A swivel joint's bearings run in grease inside a steel can, and this part closes the can's open end; the joint must come apart for setting its bearing nut, and 240 are needed a year. The can is 90 mm outside and has an M72 × 1.5 thread 14 mm deep from its end face. Measured inward from that face, the turning shaft ends at 1.5 mm and its 56 mm nut begins at 4 mm, grease arrives through the shaft's bore and must flow back past the nut to the bearings, no bearing load reaches the part, and about 13 mm is free outside the can.

With only grease to hold in, the lid can be aluminium 6061, turned and threaded from bar and parted off. It needs no paint.

The head is 88 mm across, just inside the can's edge, and 6 mm thick. Its threaded spigot is 12 mm long, so it stops 2 mm short of the end of the can's thread and the head always seats. A relief 4.15 mm wide behind the head lets the threading tool run out.

The nut reaches into the spigot, so this is hollowed to 60 mm. That leaves 2 mm around the 56 mm nut, and 1.5 mm between the shaft's end and the lid's floor, which is the way the grease takes to the bearings.

The head is flat outside. Two blind holes, 5 mm wide and 4 mm deep, 66 mm apart, take a pin spanner and leave at least 2 mm of floor.

CAD program (build123d, mm):

```python
"""Swivel lid."""

import math
from build123d import *

EDGE = 0.5  # broken edges
LEAD_IN = 1  # chamfer of bores, spigots and threads
RELIEF_W, RELIEF_DEPTH = 4.15, 1.2  # thread relief behind the head
CAN_D = 90
LID_T = 6
LID_THREAD, LID_SPIGOT, LID_POCKET = 72, 12, 60  # the lid screws into the can
LID_PIN_D, LID_PIN_DEPTH, LID_PIN_PITCH = 5, 4, 66  # two holes for a pin spanner


def bevelled(points):
    """An outline in which a third number chamfers its corner."""
    out = []
    for before, (x, y, *cut), after in zip([points[-1], *points], points, [*points[1:], points[0]]):
        for other in (before, after) if cut else ():
            share = cut[0] / math.dist((x, y), other[:2])
            out.append((x + (other[0] - x) * share, y + (other[1] - y) * share))
        out += [] if cut else [(x, y)]
    return out


def half_section(points):
    """A sketch in XZ through (radius, z) corners, to revolve."""
    return Face(Wire.make_polygon([(r, 0, z) for r, z in bevelled(points)]))


def facing(point, way):
    """A place on a face that looks this way."""
    return Plane(point, z_dir=way).location


SWIVEL_LID = [(0, -LID_T), (CAN_D / 2 - 1, -LID_T, LEAD_IN), (CAN_D / 2 - 1, 0, EDGE), (LID_THREAD / 2 - RELIEF_DEPTH, 0), (LID_THREAD / 2 - RELIEF_DEPTH, RELIEF_W), (LID_THREAD / 2, RELIEF_W),
              (LID_THREAD / 2, LID_SPIGOT, LEAD_IN), (LID_POCKET / 2, LID_SPIGOT), (LID_POCKET / 2, 0), (0, 0)]
LID_PINS = [(side * LID_PIN_PITCH / 2, 0) for side in (-1, 1)]

with BuildPart() as lid:
    revolve(half_section(SWIVEL_LID), Axis.Z)
    with Locations(*[facing((x, y, -LID_T), (0, 0, -1)) for x, y in LID_PINS]):
        Hole(LID_PIN_D / 2, LID_PIN_DEPTH)

result = lid.part
```
